- Front, top and bottom of a 7-litre petrol tank on a slope mower.
- Datum: the tank's middle (left is plus), its front face and its underside.
- A back shell forms the rear wall and both ends. It is 610 wide over the ends, fits between top and bottom, and its rear face is 68 behind the datum. The tank is 186 high.
- Filler neck: 42 outside, 34 bore, standing on top at +278, 36 back.
- Two fuel outlets, 4 bore, are welded to the underside by their 16 mm collars at ±265, 19 back; their 8 mm shanks point down.
- Drive motors stand at both sides, 620 apart.
- The cap lets nothing out below 70 mbar, so the walls must bear that pressure, as well as fuel slopping and engine vibration.
- It must stay tight for years outdoors.
- 400 a year.

A channel folded from one sheet gives three walls with only two bends, and leaves the seams at the rear and the ends, where a torch reaches them. It is 610 mm wide, 68 deep and 186 high, and clears each motor by 5 mm.

The large front wall decides the thickness. At 70 mbar a strip 183 mm high, held at both edges, sees 0.007 × 183² / (2 × 1.5²) = 52 MPa in 1.5 mm sheet. DC01 bears that, folds well and welds tight.

Vibration is the other risk for a flat wall. Beads 2.5 mm high, in three interlaced diamonds, stiffen its middle. They stop 5 mm short of corners and crossings, so that no two formed beads run into each other.

A turret press forms these beads with a small standard tool. It also punches the 34 mm filler opening and the two 8 mm outlet holes in the same setup, so the blank needs no laser. Folding follows.

CAD program (CadQuery, mm):

```python
"""Tank front, in the mower's coordinates: left is +x and the front is toward -y; the tank's front face lies at y = 379 and its underside at z = 378."""

import math

import cadquery as cq

SIDES = (1, -1)
TANK_T, TANK_HALF, TANK_Y, TANK_Z = 1.5, 305, (379, 447), (378, 564)  # 7 litres
DIAMOND, DIAMOND_STEP, DIAMOND_Z, BEAD_W, BEAD_H, BEAD_GAP = (66, 48), 82, 462, 3, 2.5, 9
NECK_AT = (278, 415)
NECK_BORE = 34
OUTLET_X = 265
OUTLET_D = 8
HOSE_Y = 398


def block(inset, r):
    """The tank's block, inset from the front, top and bottom, with its front edges rounded."""
    return (
        cq.Workplane("XY", origin=(0, TANK_Y[0] + inset, TANK_Z[0] + inset))
        .box(2 * TANK_HALF, TANK_Y[1] - TANK_Y[0] - inset, TANK_Z[1] - TANK_Z[0] - 2 * inset, centered=(True, False, False))
        .edges("|X and <Y")
        .fillet(r)
    )


def beads():
    """Both ends (x, z) of each bead of the three interlaced diamonds; they stop short of corners and crossings"""
    w, h = DIAMOND
    cross = h * (1 - DIAMOND_STEP / 2 / w)
    quarter = [((DIAMOND_STEP, h), (DIAMOND_STEP + w, 0)), ((DIAMOND_STEP, h), (DIAMOND_STEP / 2, cross)), ((0, h), (DIAMOND_STEP / 2, cross)),
               ((DIAMOND_STEP / 2, cross), (w, 0)), ((DIAMOND_STEP / 2, cross), (DIAMOND_STEP - w, 0))]
    lines = [[cq.Vector(a * x, DIAMOND_Z + b * z) for x, z in ends] for a in SIDES for b in SIDES for ends in quarter]
    return [(p + (q - p).normalized() * BEAD_GAP, q - (q - p).normalized() * BEAD_GAP) for p, q in lines]


ridges = cq.Workplane("XZ", origin=(0, TANK_Y[0], 0))
for p, q in beads():
    run, width = q - p, BEAD_W + 2 * BEAD_H
    ridges = ridges.pushPoints([(p + q) * 0.5]).slot2D(run.Length + width, width, math.degrees(math.atan2(run.y, run.x)))
ridges = ridges.extrude(BEAD_H, taper=45)

neck = cq.Workplane("XY", origin=(*NECK_AT, TANK_Z[1])).circle(NECK_BORE / 2).extrude(-TANK_T)
outlets = (
    cq.Workplane("XY", origin=(0, 0, TANK_Z[0]))
    .pushPoints([(s * OUTLET_X, HOSE_Y) for s in SIDES])
    .circle(OUTLET_D / 2)
    .extrude(TANK_T)
)

shell = (
    block(0, 2 * TANK_T)
    .cut(block(TANK_T, TANK_T))
    .union(ridges)
    .cut(ridges.translate((0, TANK_T, 0)))
    .cut(neck)
    .cut(outlets)
)

result = shell
```
